On the right of an amphibious vehicle's hull stands a free-flooding locker, and this piece forms its walls on three sides and the slanted front corner. Take the hull's outer face as x = 0, the shelf it is welded to as z = 0, and the rear edge of a removable door ahead as y = 0, with x outward and y to the rear. The shelf reaches x = 640, and its front corner is cut off from (450, −50) to (640, 230). Its front edge is at y = −50, but beside the door, up to x = 57, at y = 8. A round bar of 25 mm is welded on later along its outer edge, centred at x = 625. A flat lid lies on top at z = 964, and a step is welded on behind at y = 895. The locker floods and drains through a 60 mm hole in the shelf and another in the lid. A cover of 560 by 890 mm, centred at y = 575, z = 495, is screwed to the outer side with six M6 screws 20 mm from its edges. A second one, 170 by 740 mm, goes on the slanted corner at z = 500, with two M6 screws 680 mm apart. Waves and salt water reach everything; three a year.

One folded sheet makes all four faces, with no welded corners to rust. It is 6 mm S355, cut flat with all its openings and then bent three times to a 20 mm inside radius.

The front face is at y = 10, clear of the door ahead. For the first 57 mm from the hull only 2 mm of shelf lies before it, so that stretch is welded from inside, before the lid goes on. The slant follows the shelf's cut corner, and the outer face at x = 605 leaves 35 mm of shelf for the weld. That weld is made before the bar goes on, which leaves a gap of only 7.5 mm. The rear face meets the step at y = 895.

The side opening is 470 by 800 mm with 30 mm corners, so its cover overlaps by 45 mm all round. The slanted corner has a slot of 620 by 110 mm. The screws go into threads tapped in the sheet itself; 6 mm gives an M6 one diameter of thread, enough for light covers, and saves loose nuts inside.

The part in CadQuery (millimetres):

```python
"""Locker wall, drawn in the vehicle's axes: it stands on the right, toward -x.
The brief's datum is at x = -660, y = -1510, z = 1400 here, and the brief's x runs toward -x."""

from math import atan2, pi, tan
import cadquery as cq

HULL_X = 660
FENDER_Z, EAVES_Z, HOUSING_X, SKIN_T = 1400, 2370, 1265, 6
HOUSING_PLAN = ((-HULL_X, -1497), (-1090, -1497), (-HOUSING_X + 3, -1255))
LOCKER_REAR = -618
LOCKER_DOOR = (-1215, -655, 1450, 2340)
BEND_R = 20  # inside radius of the folds

# The outer faces lie half a skin outside the centre line of the plan.
(_, front_y), (x1, y1), (x2, y2) = HOUSING_PLAN
half = SKIN_T / 2
turn = atan2(y2 - y1, x1 - x2)
outer = [
    (-HULL_X, front_y - half),
    (x1 - half * tan(turn / 2), front_y - half),
    (-HOUSING_X, y2 - half * tan((pi / 2 - turn) / 2)),
    (-HOUSING_X, LOCKER_REAR + half),
    (-HULL_X, LOCKER_REAR + half),
]

# Folded wall, open toward the hull, above and below
wall = (
    cq.Workplane("XY", origin=(0, 0, FENDER_Z))
    .polyline(outer)
    .close()
    .extrude(EAVES_Z - SKIN_T - FENDER_Z)
    .edges("|Z and (not >X)")
    .fillet(BEND_R + SKIN_T)
    .faces(">X or >Z or <Z")
    .shell(-SKIN_T)
)

# Door opening and its screw holes
u0, u1, v0, v1 = LOCKER_DOOR
door_plane = cq.Workplane("YZ", origin=(-HOUSING_X, (u0 + u1) / 2, (v0 + v1) / 2))
opening = (
    door_plane.rect(u1 - u0 - 2 * 45, v1 - v0 - 2 * 45)
    .extrude(20, both=True)
    .edges("|X")
    .fillet(30)
)
door_holes = (
    door_plane.rarray(u1 - u0 - 2 * 20, (v1 - v0 - 2 * 20) / 2, 2, 3)
    .circle(6 / 2)
    .extrude(20, both=True)
)

# Slot and screw holes in the slanting corner
corner_plane = cq.Plane(
    origin=((x1 + x2) / 2, (y1 + y2) / 2, 1900),
    xDir=(0, 0, 1),
    normal=(y1 - y2, x2 - x1, 0),
)
corner_slot = cq.Workplane(corner_plane).slot2D(620, 110).extrude(20, both=True)
corner_holes = (
    cq.Workplane(corner_plane)
    .pushPoints([(-340, 0), (340, 0)])
    .circle(6 / 2)
    .extrude(20, both=True)
)

result = wall.cut(opening).cut(door_holes).cut(corner_slot).cut(corner_holes)
```
